At the end of a drone's spray lance, this part carries a check valve and a spray tip. The lance is a stainless tube, 12 mm outside with a 1 mm wall, and is soldered in.

Datum: the part's outlet face, measuring back toward the lance. A bought check valve cartridge, 9.8 mm in diameter and 20 mm long, sits flush with that face. A flat gasket, 15 mm outside and 6 inside, lies on the face and must also cover the gap round the cartridge. A hand-tightened cap with an M18 x 1.5 internal thread presses tip and gasket on; its rim comes 7.8 mm back from the face. Someone will hold the part with a spanner while freeing a stuck cap. Keep the whole under 60 mm long. Pressure is 3.5 bar, flow about 2 L/min of pesticide solution. 300 a year.

Brass C360 solders well to the lance, cuts fast and stands the liquid. I turn the part from 20 mm hexagon bar and leave a 7 mm band of the hexagon for the spanner. The twist of a stuck cap then stays out of the solder joint.

It is 44 mm long. A 12.1 mm socket takes the lance 12 mm deep, in a sleeve of only 15 mm outside, which heats quickly for soldering. A 6 mm passage leads on; the shoulders at its two ends stop the lance and the cartridge. The cartridge has a 10 mm bore, 20 mm deep. The gap round it is 0.1 mm, well under the gasket.

The outlet end has an M18 x 1.5 thread, 8.5 mm long, with a 2.5 mm relief behind it. The cap's rim stops 3.2 mm before the shoulder, so the gasket is always what it tightens on. The thinnest wall beside the valve is 3 mm, ample for 3.5 bar.

The part in OpenSCAD (millimetres):

```openscad
// Nozzle body. Soldered over the lance's lower end; z runs with the spray, from the sleeve's open end at z = 0 to the outlet face, the brief's datum, at z = 44.

$fn = 96;

SLIP = 0.1;  // play of a tube in its socket
WATER_BORE = 8;
LANCE_D = 12;
NOZZLE_SOCKET_D = 15;
NOZZLE_SOCKET_L = 14;
NOZZLE_D = 20;
NOZZLE_L = 44;
NOZZLE_THREAD_D = 18;
NOZZLE_THREAD_L = 11;
NOZZLE_HEX = [18, 25];  // from, to
VALVE_D = 10;
VALVE_L = 20;

// A round piece, from the (diameter, z) corners of half its section.
module spin(points) {
    rotate_extrude()
        polygon([for (p = points) [p[0] / 2, p[1]]]);
}

// A male thread with its relief, from the shoulder at z.
function stud_profile(d, length, relief, z = 0) =
    [[d - 2, z], [d - 2, z + relief], [d, z + relief], [d, z + length]];

shoulder = NOZZLE_L - NOZZLE_THREAD_L;
bore = LANCE_D + SLIP;
stop = NOZZLE_SOCKET_L - 2;
barrel = NOZZLE_D - 0.4;
thread = stud_profile(NOZZLE_THREAD_D, NOZZLE_THREAD_L, 2.5, shoulder);

union() {
    spin(concat(
        [[bore, 0], [NOZZLE_SOCKET_D, 0], [NOZZLE_SOCKET_D, NOZZLE_SOCKET_L],
         [barrel, NOZZLE_HEX[0]], [barrel, shoulder]],
        thread,
        [[VALVE_D, NOZZLE_L], [VALVE_D, NOZZLE_L - VALVE_L],
         [WATER_BORE - 2, NOZZLE_L - VALVE_L], [WATER_BORE - 2, stop], [bore, stop]]
    ));

    // The hexagon's inner edge lies within the barrel's wall.
    translate([0, 0, NOZZLE_HEX[0]])
        linear_extrude(NOZZLE_HEX[1] - NOZZLE_HEX[0])
            difference() {
                circle(d = NOZZLE_D / cos(30), $fn = 6);
                circle(d = (VALVE_D + barrel) / 2);
            }
}
```
